Four catches on a cabinet's upright hold its door shut against the gasket, 12,000 a year, and the same part must serve the left or right upright. From the midpoint between two M6 holes 25 mm apart, a roller 10 mm across on the door's sliding bar is locked with its centre 16 mm in front of the upright and 1 mm low, spanning 17.3 to 27.3 mm outboard, and is freed by moving down 29 mm; its rivet head reaches in to 15.3 mm. The roller must draw in a door left slightly ajar, squeeze the gasket over the last 2.2 mm and stay put under a lasting pull of up to 200 N, while the part keeps clear of the bar, 28.4 mm in front of the upright and 27.5 mm outboard, and of the cabinet's sealing edge 15.5 mm inboard.

The roller needs a curved track under an overhanging hook. Zinc die casting gives that ready to use, with a core that rises from the upright's side, so the foot is left open under the hook.

The hook's underside has a flat land 6 mm long, 21 mm in front of the upright. The roller stops 1 mm below its middle, still on the flat, so the gasket's push can't drive the bar back. From the land, a curve rises 5.5 mm over 19 mm. The gasket uses 2.2 mm of that, which leaves 3.3 mm to catch a door that is ajar. The curve is flattest near the land, where the gasket pushes hardest.

The hook ends 22 mm from its middle. A released roller is 30 mm down with a 5 mm radius, so it clears by nearly 3 mm.

Zinc creeps under a lasting load, so a 5 mm rib runs from the hook to between the screws. Ramps above and below the land let the catch be turned round for the other upright.

The model, in CadQuery:

```python
"""Catch. Its land lies midway between its screws, level with a hinge, so that it serves on either upright.

Drawn for the left upright, seen from the front: x runs inboard from the hook's open side, which lies 25.5 mm
outboard of the screws, y runs up from midway between them, and z runs forward from the upright's face.
"""

import cadquery as cq

WIDTH = 469
DRAFT = 1
ROOT_R = 0.6
PITCH, CABINET_X, CABINET_DEPTH = 25, 200, 36
FOOT_T, FOOT_L, FOOT_EDGE, RIB_T, RIB_H, M6_HOLE = 5, 48, 9, 5, 15, 7
ROLLER_D = 10
ROLLER_DEPTH = 20
HOOK_X, HOOK_W, HOOK_T, HOOK_WALL, HOOK_LAND, HOOK_L, RAMP = -11, 13, 6.5, 5, 3, 22, 5.5
HOOK_Z = CABINET_DEPTH - ROLLER_DEPTH + ROLLER_D / 2
HANDLE_X = 20 - WIDTH / 2


def rounded_block(length, width, radius, height, taper):
    """A drafted block with rounded corners, standing on z = 0."""
    outline = cq.Sketch().rect(length, width).vertices().fillet(radius)
    return cq.Workplane("XY").placeSketch(outline).extrude(height, taper=taper)


def web(outline, width):
    """A drafted rib or boss about y = 0, with that (x, z) outline."""
    profile = cq.Workplane("XZ").polyline(outline).close().extrude(width, both=True)
    return cq.Workplane("XY").rect(2 * FOOT_L, width).extrude(CABINET_DEPTH, taper=DRAFT).intersect(profile)


def roller_way():
    """The room behind a catch's hook: a short land with a curved ramp each way."""
    drafted = cq.Workplane("XY").rect(2 * HOOK_W, FOOT_L + 6).extrude(CABINET_DEPTH, taper=DRAFT)
    return (
        cq.Workplane("YZ")
        .moveTo(0, 0)
        .lineTo(0, HOOK_Z)
        .lineTo(HOOK_LAND, HOOK_Z)
        .tangentArcPoint((HOOK_L, HOOK_Z + RAMP), relative=False)
        .lineTo(FOOT_L, HOOK_Z + RAMP)
        .lineTo(FOOT_L, 0)
        .close()
        .extrude(HOOK_W, both=True)
        .mirror("XZ", union=True)
        .intersect(drafted)
        .faces(">X")
        .edges(cq.selectors.BoxSelector((0, -FOOT_L, HOOK_Z - 1), (2 * HOOK_W, FOOT_L, CABINET_DEPTH)))
        .fillet(ROOT_R)
    )


wall, top = HOOK_W + HOOK_WALL, HOOK_Z + HOOK_T
root, screw = -FOOT_T, -CABINET_X - HANDLE_X - HOOK_X
heel = screw + FOOT_EDGE

hook = rounded_block(wall, 2 * HOOK_L + 1, 1.5, top, DRAFT).translate((wall / 2, 0, 0))

# The foot runs from x = root past two cabinet screws.
foot = rounded_block(heel - root, FOOT_L, 3, FOOT_T, 2 * DRAFT).translate(((root + heel) / 2, 0, 0))

# The rib between them keeps the zinc from creeping under the gasket's pull.
rib = web([(wall - 1, top - 1), (root + 2, 0), (heel - 1, 0), (heel - 2, RIB_H / 2), (screw, RIB_H)], RIB_T)

screw_holes = (
    cq.Workplane("XY")
    .pushPoints([(screw, -PITCH / 2), (screw, PITCH / 2)])
    .circle(M6_HOLE / 2)
    .extrude(FOOT_T, taper=-2 * DRAFT)
)

# The inside corners at which the hook and the rib rise from the foot.
roots = cq.selectors.BoxSelector(
    (-1, -FOOT_L / 2 + 1, FOOT_T - 0.1), (heel - 1, FOOT_L / 2 - 1, FOOT_T + 0.1), boundingbox=True
)

result = (
    hook.union(foot)
    .union(rib)
    .edges(roots)
    .fillet(ROOT_R)
    .cut(roller_way())
    .cut(screw_holes)
)
```
